This is the underside of a 21 g toy quadcopter: it holds the cell, guards the motors' feet and takes landings and falls of 1.5 m (0.31 J). Measured from the ground and the centre, four motor cans of 6 mm stand 26.6 mm out on two square axes, with their feet at 2.2 mm; an upper frame grips and locates them. Two 0.45 mm leads leave each can's foot and must rise on its inner side to a circuit board whose underside is at 9.2 mm. On the same axes, 17 mm out, the frame's 2.4 mm spigots reach down through the board to 8.6 mm, with pilot holes for 1.4 mm screws. The cell, 17 × 17 × 7 mm, lies on a diagonal, 1.6 mm off centre, away from the switch, with its foot at 1.7 mm on foam. Its protection board stands 1.6 mm out of the end toward the switch, between 4.3 and 7.5 mm. Lamps 20.7 mm out shine downward; under the board's edge on the diagonal a switch knob moves 1.5 mm. We need 100,000 a year.

The shell must take knocks and slip on over soldered motors, so it is moulded in PP copolymer with 0.8 mm walls. Since the frame already locates the cans, each pod's bore is 6.3 mm, which leaves 0.15 mm all round for the difference in shrinkage.

Four fingers run down each can, 2.5 mm wide at the root and 1.8 mm at the foot, and meet in a cross that is the landing foot. A ledge 0.1 mm under the can keeps it from being driven out. The inner finger stands 0.55 mm off the can, which lets the 0.45 mm leads pass.

The cell's box has its floor 0.4 mm above the ground, so the feet land first. Screws enter 3.1 mm wells and seat at 7.7 mm, under sockets of 2.5 mm that centre the shell on the spigots. A window of 2.4 × 4.4 mm lies under each lamp, and a notch in the rim, about 5 mm wide, frees the switch's knob.

The part in build123d (millimetres):

```python
"""Lower shell."""

from functools import cache
from math import radians, tan
from build123d import *

DRAFT = 1
SHUT = 3  # lean of the fingers' sides and of the switch's notch, where the mould's halves shut on each other
CUT, KEEP = Mode.SUBTRACT, Mode.INTERSECT
skin = 0.8
motor_at = 26.6
motor_d = 6
motor_z = 2.2
motor_play = 0.1
cage_play = 0.3  # the upper pod alone locates each can; the lower one leaves room for the two mouldings' shrinkage
pod_d = 8.6
pod_foot = 6.3
cage_d, finger_w, ledge_d = 7.9, 2.5, 4.8  # the fingers' width is that at their root
flank_r, waist, star_tip = 18.4, 12.3, 25
belly_z = 3.7
dome_r = 23
board_z, board_t = 9.2, 0.8
board_top = board_z + board_t
screw_at, screw_seat, screw_well = 17, 7.7, 3.1
spigot_d, spigot_z, spigot_play = 2.4, 8.6, 0.1  # the upper frame's spigots, through the board and into this shell's sockets
lamp_window, lamp_at = (2.4, 4.4), 20.7  # under each arm
lead_gap = 0.55
lead_notch = 3.6
board_hole = spigot_d + spigot_play
FLIGHT = Rot(0, 0, 45)
box_l, box_w, box_r, box_z = 23.8, 19.8, 1.6, 0.4  # under the body and clear of the floor, so that the feet land first
box_floor = box_z + skin
cell_l = 17
cell_at = -1.6
switch_size = (2.7, 6.7, 1.5)


def post(d, z0, z1, draft=DRAFT):
    """A round boss or pin, d across at z0, that narrows toward z1."""
    at, h = Plane((0, 0, z0), z_dir=(0, 0, z1 - z0)), abs(z1 - z0)
    return Solid.make_cone(d / 2, d / 2 - h * tan(radians(draft)), h, at) if draft else Solid.make_cylinder(d / 2, h, at)


def prism(sketch, z0, z1, lean=DRAFT):
    """The sketch drawn from z0 to z1, its sides leaning in."""
    with BuildPart() as p:
        extrude(Pos(0, 0, z0) * sketch, abs(z1 - z0), dir=(0, 0, z1 - z0))
        if lean:
            draft([f for f in p.faces() if abs(f.normal_at().Z) < 0.5], Plane((0, 0, z0), z_dir=(0, 0, z1 - z0)), lean)
    return p.part


def pad(length, width, z0, z1, at=(0, 0), r=0, lean=DRAFT):
    """An oblong rib, pad or pocket that narrows toward z1."""
    with BuildSketch() as s:
        with Locations(at):
            RectangleRounded(length, width, r) if r else Rectangle(length, width)
    return prism(s.sketch, z0, z1, lean)


def turned(*points):
    """A solid of revolution about z, through (radius, z)."""
    with BuildPart() as p:
        with BuildSketch(Plane.XZ):
            Polygon(*points, align=None)
        revolve(axis=Axis.Z)
    return p.part


def star(inset, z0, z1, lean):
    """The four-pointed body between two heights."""
    with BuildPart() as p:
        add(post(2 * star_tip, z0, z1, 0))
        with PolarLocations(waist + flank_r, 4, 45):
            add(post(2 * (flank_r + inset), z0, z1, -lean), mode=CUT)
    return p.part


def lens(base, rim, pole):
    """What lies between a flat base and the domed roof or belly."""
    sag = pole - rim
    with BuildPart() as p:
        with BuildSketch(Plane.XZ):
            with BuildLine():
                Polyline((0, pole), (0, base), (motor_at, base), (motor_at, rim), (dome_r, rim))
                TangentArc((0, pole), (dome_r, pole - sag), tangent=(1, 0))
            make_face()
        revolve(axis=Axis.Z)
    return p.part


def switch_notch():
    return FLIGHT * pad(3, 5.2, board_z + 1, board_z - switch_size[2] - 0.1, at=(waist + 0.1, 0), lean=SHUT)


def motor_seat():
    """The lower pod's bore slips over the can; its fingers guard the can's foot and end in a ledge. The leads turn under the can and rise behind the inner finger, in a way that is open toward the rim."""
    r, ledge = (motor_d + cage_play) / 2, motor_z - motor_play
    with BuildPart() as p:
        add(turned((0, skin), (ledge_d / 2 - 0.05, skin), (ledge_d / 2, ledge), (r, ledge), (r + 0.07, board_z - 0.4), (r + 0.3, board_z), (0, board_z)))
        add(pad(motor_d / 2 + lead_gap, finger_w + 0.3, skin, board_z, at=(-(motor_d / 2 + lead_gap) / 2, 0), lean=-0.6))
        add(pad(motor_d / 2, lead_notch, pod_foot + skin, board_z, at=(-motor_d / 2 - lead_gap, 0), lean=-DRAFT))
    return p.part


def fingers():
    """The cross that a pod's four fingers and its foot are cut from."""
    return [pad(pod_d + 1, finger_w, pod_foot, 0, lean=SHUT), pad(finger_w, pod_d + 1, pod_foot, 0, lean=SHUT)]


def lamp_opening():
    return pad(*lamp_window, pod_foot - 2, board_z - 1, at=(lamp_at, 0), r=0.6)


@cache
def make_lower_shell():
    with BuildPart() as belly:
        add(star(0, board_z, belly_z - 1, 3))
        add(lens(board_z, pod_foot, belly_z), mode=KEEP)
        add(FLIGHT * pad(box_l, box_w, pod_foot, box_z, r=box_r))
        fillet(belly.edges().group_by(Axis.Z)[0], 0.6)
    with BuildPart() as room:
        add(star(skin, board_z + 0.01, belly_z, 3))
        add(lens(board_top, pod_foot + skin, belly_z + skin), mode=KEEP)
        add(FLIGHT * pad(box_l - 2 * skin, box_w - 2 * skin, pod_foot, box_floor, r=box_r - skin))
        with PolarLocations(screw_at, 4):  # bosses for the screws, tied to both walls
            add([post(screw_well + 2 * skin - 0.2, board_top, belly_z, -DRAFT), pad(2.4, 12, board_top, belly_z, lean=-DRAFT)], mode=CUT)
        with PolarLocations(motor_at, 4):
            add(post(pod_d - 0.6, board_top, belly_z, -DRAFT), mode=CUT)
        add(FLIGHT * pad(skin, 8, 3.5, 0, at=(cell_at + cell_l / 2 + 0.9, 0), lean=-DRAFT), mode=CUT)  # the cell's stop
    with BuildPart() as pod:
        add(fingers())
        with BuildPart(mode=KEEP) as cage:
            add(post(cage_d, pod_foot, 0))
            add(pad(cage_d / 2, finger_w + 1, pod_foot, 0, at=(cage_d / 4 - motor_d / 2 - lead_gap - skin, 0), lean=0.6))  # the inner finger stands off for the leads
            fillet(cage.faces().sort_by(Axis.Z)[0].edges(), 0.5)
        add(post(pod_d, board_z, pod_foot, 2))
    with BuildPart() as p:
        add(belly.part)
        with PolarLocations(motor_at, 4):
            add(pod.part)
        add(room.part, mode=CUT)
        with PolarLocations(motor_at, 4):
            add(motor_seat(), mode=CUT)
        with PolarLocations(screw_at, 4):
            add(post(screw_well, belly_z, screw_seat), mode=CUT)
            add(turned((0, screw_seat), (0.78, screw_seat), (0.78, spigot_z), (board_hole / 2, spigot_z), (board_hole / 2, board_z - 0.3), (board_hole / 2 + 0.2, board_z), (0, board_z)), mode=CUT)
        with PolarLocations(0, 4):
            add(lamp_opening(), mode=CUT)
        add(switch_notch(), mode=CUT)
    return p.part


result = make_lower_shell()
```
